- Fixed axle for a free-running rear wheel on a street sweeper. Quantity: 300 a year.
- Datum: the tyre's middle plane. The chassis plate's outer face is 65 mm inboard of it; the plate is 12 thick, has a 40.3 bore and can be threaded.
- Two 30 × 62 × 16 ball bearings sit at 22–38 mm either side of the datum, with a spacer between their inner rings. The rings must be clamped lengthwise from outside.
- Nothing may reach more than 90 outboard.
- Loads at the 190 mm radius tyre: 5 kN upward in a pothole together with 1.2 kN sideways.
- Splash water and winter salt. The axle must be replaceable.

The worst section is the 30 mm seat at its inner shoulder, 38 mm from the tyre's middle. There the pothole gives 190 N m and the side force 1.2 kN × 0.19 m = 228 N m. Together that is 418 N m on 2,650 mm³, or 158 MPa. C45 takes this with about a factor of two, though the shoulder's corner is sharp and its fatigue life is to be tested.

It is turned in one piece. A 40 mm spigot centres it in the plate, and an 88 mm flange takes four M10 bolts on a 68 mm circle, so it can be changed. A 38 mm shoulder backs the inner bearing.

The seat ends 1 mm short of the outer bearing's face, so an M20 × 1.5 nut clamps the rings and not the axle. It presses through a 37 mm washer, as its own face, about 28 mm across, is smaller than the rings' 30 mm bore. Zinc plating protects it.

CAD program (CadQuery, mm):

```python
"""Stub axle. z points outboard from the spigot's inner end, which lies 75 mm inboard of the tyre's middle plane."""

import cadquery as cq

AXLE_PCD = 68


def stepped(steps, edge=1):
    """Contour (r, z) of steps (diameter, length) from z = 0, with a lead-in on each outer corner."""
    points, z = [], 0
    for k, (d, length) in enumerate(steps):
        for end, other, way in ((z, k - 1, 1), (z + length, k + 1, -1)):
            rise = (d - steps[other][0]) / 2 if 0 <= other < len(steps) else 2 * edge
            c = min(edge, rise / 2)
            points += [(d / 2 - c, end), (d / 2, end + way * c)][::way] if rise > 0 else [(d / 2, end)]
        z += length
    return points


STUB_AXLE = [(40, 10), (88, 10), (38, 17), (30, 75), (17.7, 2.5), (20, 28)]  # 6206 seats, M20 x 1.5
screw = 11

length = sum(s[1] for s in STUB_AXLE)
piece = (
    cq.Workplane("XZ")
    .polyline(stepped(STUB_AXLE) + [(0, length), (0, 0)])
    .close()
    .revolve(360, (0, 0), (0, 1))
)
screws = (
    cq.Workplane("XY")
    .polarArray(AXLE_PCD / 2, 45, 360, 4)
    .circle(screw / 2)
    .extrude(length)
)

result = piece.cut(screws)
```
